A spraying robot's hull has two lower and two upper side rails of 40 mm square tube, their inner faces 1,117 mm apart. This part ties them together. Six stand between the lower rails and carry the floor, and one stands between the upper rails at the rear.

- Ends meet the rails' inner faces; top and bottom lie flush with the rails.
- The 2 mm floor lies on top and is held by 4.8 mm tapping screws, 500 mm either side of the middle.
- The worst-placed one carries 2.5 kN from the full liquid tank, jolts included, spread over the middle 900 mm.
- It lives in fertiliser splash and is coated together with the frame.
- 140 are needed a year.

The rails are 40 mm square and everything must lie flush, so I use the same section: S235 tube 40 x 40 x 2, sawn square to 1,117 mm and welded between them.

The tank decides whether a 2 mm wall is enough. With 2.5 kN over the middle 900 mm and the ends taken as free to turn, the moment is 2,500 × (1,117 / 4 − 900 / 8) = 417 N m. The section modulus is about 3,470 mm³, which gives 120 MPa, half the yield strength.

Two 3.9 mm pilot holes in the top wall, at ±500 mm, take the floor's tapping screws, so there are no nuts to reach from below. They also let air out while the ends are welded shut. The upper rear member is the same piece with its holes turned down, which saves a second drawing.

The part in build123d (millimetres):

```python
"""Cross member."""

from build123d import *

LEFT, RIGHT = SIDES = (-1, 1)
CUT = Mode.SUBTRACT
HULL_W = 1200
STEEL_T = 1.5
TUBE = 40
TUBE_R = 4
WALL = 2
FRAME_Y = HULL_W / 2 - STEEL_T
RAIL_IN = FRAME_Y - TUBE
FLOOR_SCREW_Y, PILOT = 500, 3.9  # tapping screws in the cross members


def disc(diameter, low, high, spots=((0, 0),), on=Plane.XY, mode=Mode.ADD):
    """Round bosses or holes square to a plane."""
    with Locations(*[on.location * Pos(x, y, (low + high) / 2) for x, y in spots]):
        Cylinder(diameter / 2, abs(high - low), mode=mode)


def block(length, width, low, high, spots=((0, 0),), radius=0, on=Plane.XY, mode=Mode.ADD):
    """Rectangular pads or windows square to a plane."""
    with BuildSketch(on.offset(low)) as outline:
        with Locations(*spots):
            RectangleRounded(length, width, radius) if radius else Rectangle(length, width)
    extrude(outline.sketch, amount=high - low, dir=on.z_dir, mode=mode)


def tube(length, wall=WALL, width=TUBE, height=TUBE, radius=TUBE_R):
    block(width, height, -length / 2, length / 2, radius=radius, on=Plane.YZ)
    block(width - 2 * wall, height - 2 * wall, -length / 2, length / 2, radius=radius - wall, on=Plane.YZ, mode=CUT)


PILOT_SPOTS = [(side * FLOOR_SCREW_Y, 0) for side in SIDES]

with BuildPart() as member:
    tube(2 * RAIL_IN)
    disc(PILOT, 0, TUBE / 2, PILOT_SPOTS, mode=CUT)

result = member.part
```
